We need the core limb that stands inside each outer coil of a three-phase transformer. Take heights from the limb's middle.

The coil's bore is 90 mm wide and 200 mm deep. Front and back, 4 mm of that depth goes to a tie plate and its liner, and thin wedges centre the coil.

The limb joins a yoke at each end. The yokes are 86 mm high and 186 mm deep, and their inner faces are at ±179 mm. From front to back they are layered in 6 mm packets: sixteen run out over the limb's end, and the fifteen between them stop short and leave its full width open. One M8 stud in an 11 mm insulating tube crosses each joint at ±222 mm, 5 mm off the limb's centre line toward the middle of the core.

Each turn of the coil sees 5.13 V at 50 Hz. Keep the flux density under 1.7 T. Core steel can only be sheared square here. Volume is 1,200 a year.

The limb should put as much iron as it can in the coil's bore and pass its flux to the yokes with little gap. A rectangle of 86 x 186 mm leaves 2 mm at each side and 3 mm at front and back for wedges. It holds about 15,400 mm² of iron, so the peak is 5.13 / (4.44 × 50 × 0.0154) = 1.5 T.

The sheet is grain-oriented steel with its grain along the limb, where the flux runs. It is sheared square, punched and stacked.

Sixteen packets are 358 mm long and butt on the yokes. The fifteen between them are 530 mm long and fill the openings in both yokes, 86 mm deep at each end. Flux can then cross from sheet to sheet beside each butt gap, and the stud squeezes the lapped sheets together.

Each lap has an 11.4 mm hole, 5 mm off centre, a close fit on the stud's 11 mm tube.

CAD program (CadQuery, mm):

```python
"""Outer limb."""

import cadquery as cq

PITCH, LIMB, STACK, WINDOW_H = 220, 86, 186, 358
YOKE_RISE = (WINDOW_H + LIMB) / 2
BOLT_X = 215
PACKET = 6
LAPS = range(3 * PACKET // 2 - STACK // 2, STACK // 2, 2 * PACKET)  # where the limbs' long sheets run into the yokes
TUBE_D = 11
YOKE_HOLE = TUBE_D + 0.4                    # the varnish holds the tube in it
hole_x = PITCH - BOLT_X
lap = LIMB

sheets = (
    cq.Workplane("XY")
    .pushPoints([(0, y) for y in LAPS])
    .box(LIMB, PACKET, WINDOW_H + 2 * lap)
)
holes = (
    cq.Workplane("XZ")
    .pushPoints([(hole_x, -YOKE_RISE), (hole_x, YOKE_RISE)])
    .circle(YOKE_HOLE / 2)
    .extrude(STACK / 2, both=True)
)

result = cq.Workplane("XY").box(LIMB, STACK, WINDOW_H).union(sheets).cut(holes)
```
